Mirrors and motors of a laser scanner need a dust-tight enclosure, 1,000 a year, that carries two 56 mm square servo boards on its sides and takes their heat through 3.5 mm pads, squeezed to 3 mm. It goes over a block 68 mm wide; from the block's rear face, the head's middle and the bed, that face has M3 threads at x −29 and 25, heights 7 and 29, and a 20 mm beam spigot at x −2, height 18, while the boards' middles are 46 mm forward and 42 mm up, on press-in standoffs 4.2 mm thick, 5 long, 48 apart. One motor reaches 63 mm up; the other, 22 mm across, at x 10, height 18, reaches 75 mm forward and must come out in front, where a cap has M3 threads at x −10 and 30, height 37.5; a lid closes the top, the harness comes in at the left rear, 63 mm up, through a rubber grommet for a 6 mm hole in a 2 mm wall, and the head is 109 mm wide inside.

Upright walls of constant section make this an extrusion: 6063-T6, sawn to 75 mm, drilled and anodised. The walls have no joints to seal.

The section is 97 × 85 mm with 2 mm walls, which leaves 6 mm to the cover on each side. The height leaves 12 mm above the upright motor for wires.

Four solid ports run up inside the corners, and the lid's M2.5 threads are cut into their ends. They are 66 mm apart from front to rear and 7.2 mm thick, so 58.8 mm stays free between them for the 56 mm boards.

The standoffs are pressed into 4.2 mm holes in the side walls. Of their 5 mm, 3 mm stands inside, which squeezes the 3.5 mm heat pads by 0.5 mm.

A 28 mm hole in front lets the 22 mm motor out. The rear wall's 20.5 mm hole clears the spigot, so the block alone locates it.

CAD program (CadQuery, mm):

```python
"""Scanner housing. A hollow extrusion with four screw ports; the servo boards give their heat to its walls.

x counts from the head's middle, z from the bed, and y to the rear; the block's rear face lies at y = 98.
"""

import math
import cadquery as cq

SIDES = (1, -1)
PITCH = {1.6: 0.35, 2: 0.4, 2.5: 0.45, 3: 0.5, 4: 0.7, 5: 0.8}  # ISO 261 coarse
CLEAR = {1.6: 1.8, 2: 2.4, 2.5: 2.9, 3: 3.4, 4: 4.5, 5: 5.5}  # ISO 273 medium
BEAM_X = -2
BEAM_H = 18
LENS_X = 10
TUBE_SPIGOT = (20, 10)
SCAN_W = 97
SCAN_Y = (15, 100)
SCAN_CHAMFER = 12.5
SCAN_WALL = 2
SCAN_H = 75
SCAN_PORTS, SCAN_PORT_R = [(s * 44, y) for s in SIDES for y in (19.5, 85.5)], 3.6
SCAN_SCREWS = [(BEAM_X + a * 27, BEAM_H + b * 11) for a in SIDES for b in SIDES]  # x, z on the rear wall
ENTRY_ALONG, ENTRY_H = 6.5, 63  # the harness's grommet in the left rear bevel, from the rear wall
SERVICE_HOLE = 28
CAP_SCREWS = [(s * 20, 37.5) for s in SIDES]  # x from the cap's middle, z
SPIGOT_WAY = TUBE_SPIGOT[0] + 0.5
STANDOFF_D = 4.2
SERVO_Y, SERVO_H, SERVO_BOARD = 52, 42, (56, 56)
BOARD_EDGE = 4  # hole centres from the edges
GROMMET_HOLE = 6  # hole in the panel


def tap(body, plane, points, d, depth):
    """Blind threads; the tap drill goes two pitches further."""
    body = body.copyWorkplane(plane).pushPoints(points).hole(d, depth)
    return body.copyWorkplane(plane).pushPoints(points).hole(d - PITCH[d], depth + 2 * PITCH[d])


def scanner_outline():
    half = [(SCAN_W / 2, SCAN_Y[0]), (SCAN_W / 2, SCAN_Y[1] - SCAN_CHAMFER), (SCAN_W / 2 - SCAN_CHAMFER, SCAN_Y[1])]
    return cq.Workplane("XY").polyline(half + [(-x, y) for x, y in reversed(half)]).close()


# The ports take the hollow's other corners
ports = cq.Workplane("XY").pushPoints(SCAN_PORTS).circle(SCAN_PORT_R).extrude(SCAN_H)
hollow = scanner_outline().offset2D(-SCAN_WALL).extrude(SCAN_H).cut(ports).edges("|Z").fillet(0.8)

housing = scanner_outline().extrude(SCAN_H).edges("|Z").fillet(0.8).cut(hollow)
housing = tap(housing, cq.Workplane("XY", origin=(0, 0, SCAN_H)), SCAN_PORTS, 2.5, 7)

# Rear wall
rear = cq.Workplane("XZ", origin=(0, SCAN_Y[1], 0))
housing = (
    housing.copyWorkplane(rear)
    .pushPoints([(BEAM_X, BEAM_H)])
    .circle(SPIGOT_WAY / 2)
    .cutBlind(SCAN_WALL)
    .copyWorkplane(rear)
    .pushPoints(SCAN_SCREWS)
    .circle(CLEAR[3] / 2)
    .cutBlind(SCAN_WALL)
)

# The same holes in both narrow sides
for s in SIDES:
    housing = (
        housing.copyWorkplane(cq.Workplane("YZ", origin=(s * SCAN_W / 2, SERVO_Y, SERVO_H)))
        .rarray(SERVO_BOARD[0] - 2 * BOARD_EDGE, SERVO_BOARD[1] - 2 * BOARD_EDGE, 2, 2)
        .circle(STANDOFF_D / 2)
        .cutBlind(-s * SCAN_WALL)
    )

# Front wall
front = cq.Workplane("XZ", origin=(LENS_X, SCAN_Y[0], 0))
housing = (
    housing.copyWorkplane(front)
    .pushPoints([(0, BEAM_H)])
    .hole(SERVICE_HOLE, SCAN_WALL)
    .copyWorkplane(front)
    .pushPoints(CAP_SCREWS)
    .hole(CLEAR[3], SCAN_WALL)
)

# On the outside of the left rear bevel
along = ENTRY_ALONG / math.sqrt(2)
harness_entry = cq.Plane(
    origin=(SCAN_CHAMFER - SCAN_W / 2 - along, SCAN_Y[1] - along, ENTRY_H),
    xDir=(0, 0, 1),
    normal=(-1, 1, 0),
)
housing = (
    housing.copyWorkplane(cq.Workplane(harness_entry))
    .pushPoints([(0, 0)])
    .hole(GROMMET_HOLE, 2 * SCAN_WALL)
)

result = housing
```
